- Closes the lower end of a 40 mm air cylinder, holds a centre tube and stops the piston.
- Datum: the cap's underside, resting on a DIN 472 42 × 1.75 ring.
- Body: 42.03 mm seat up to a shoulder at 4.5. Below 1.5 a ramp widens it toward the ring's groove, and an O-ring can't seal there. An air hole breaks in from 3.9 upward and must reach the piston's underside.
- Piston: comes to rest at height 6 with 568 N; it must start again at 0.1 MPa.
- Tube: foot 13.9 across, carrying an O-ring 11.5 × 1.5 between 1.7 and 3.7. A collar above it, 16 across and 1 thick, has its underside at 4.8. A 14 × 1 circlip on the foot has its top face at 0.4.
- Air at 0.6 MPa presses cap and tube down with 769 N.
- Adapter: its spigot enters the same seat from below and centres the gripper. The spigot's top comes up to 2.55 below the datum; the tube's foot ends 2.2 below it and must stay clear.
- -10 to 60 °C. Make 1,200 a year.

A plain disc would let the piston cover its own air supply. I therefore give the cap a 20 mm boss that stops the piston at 6 mm, while the rim around it is only 4.3 mm thick. The 1.7 mm gap leaves 942 mm² under air, so 0.1 MPa starts the piston with 94 N. At full pressure the piston rests on the boss at 568 / 66 mm² = 8.6 MPa, which hard-anodised 6061-T6 carries easily.

The rim is 41.9 mm across. Its O-ring groove runs from 1.5 to 3.5, below the air hole. The tube's collar sinks into a recess 1.2 mm deep, so the piston never touches it. A 20° ramp at the mouth of the 14 mm bore squeezes the tube's O-ring gently as it enters. A shallow recess underneath takes the circlip. The cap is turned from bar in one chucking, then faced and recessed.

CAD program (CadQuery, mm):

```python
"""Cap. Closes the bore, carries the tube and stops the piston"""

from math import radians, tan
import cadquery as cq

EDGE = 0.3  # broken edges
SEAL_LEAD = 20  # degrees, where a seal slides on
RUN_PLAY = 0.1  # on diameter, beside a seal, before anodising
CORD_W = 2
GASKET_DEPTH = 1.2
GASKET_LEAD = 0.4  # a bore that takes a gasket is opened so far at its mouth
SEAT_D = 42  # H9: seats the cap and centres the gripper on an adapter's spigot 2 to 3 high
CAP_D = SEAT_D - RUN_PLAY
CAP_T = 4.3
CAP_BOSS_D = 20
CAP_H = 6
TUBE_SEAT_D = 14
COLLAR_RECESS_D, COLLAR_RECESS_L = 16.5, 1.2
CAP_GASKET_Z = 1.5
CLIP_RECESS_D, CLIP_RECESS_L = 24, 0.5  # keeps the tube's foot above the adapter's spigot


def seal_ramp(rise, angle=SEAL_LEAD):
    """Length of a seal's lead-in."""
    return rise / tan(radians(angle))


def rims(part, *places):
    """The circular edges round the centre line at these (diameter, height) places."""
    circles = part.edges("%CIRCLE").vals()
    return part.newObject([edge for edge in circles for d, z in places if abs(edge.radius() - d / 2) < 1e-3 and (edge.Center() - cq.Vector(0, 0, z)).Length < 1e-3])


def groove(inner_d, outer_d, z, width):
    """Section of a turned groove."""
    return cq.Workplane("XZ").moveTo(inner_d / 2, z).rect((outer_d - inner_d) / 2, width, centered=False)


recess_z = CAP_H - COLLAR_RECESS_L
cap = (
    cq.Workplane("XZ")
    .polyline([
        (TUBE_SEAT_D / 2, CLIP_RECESS_L), (CLIP_RECESS_D / 2, CLIP_RECESS_L), (CLIP_RECESS_D / 2, 0), (CAP_D / 2, 0), (CAP_D / 2, CAP_T),
        (CAP_BOSS_D / 2, CAP_T), (CAP_BOSS_D / 2, CAP_H), (COLLAR_RECESS_D / 2, CAP_H), (COLLAR_RECESS_D / 2, recess_z),
        (TUBE_SEAT_D / 2 + GASKET_LEAD, recess_z), (TUBE_SEAT_D / 2, recess_z - seal_ramp(GASKET_LEAD)),
    ])
    .close()
    .revolve(360, (0, 0, 0), (0, 1, 0))
)
cap = rims(cap, (CAP_D, CAP_T), (CAP_BOSS_D, CAP_H), (COLLAR_RECESS_D, CAP_H), (CLIP_RECESS_D, 0)).chamfer(EDGE)
cap = cap.cut(groove(SEAT_D - 2 * GASKET_DEPTH, SEAT_D, CAP_GASKET_Z, CORD_W).revolve(360, (0, 0, 0), (0, 1, 0)))

result = cap
```
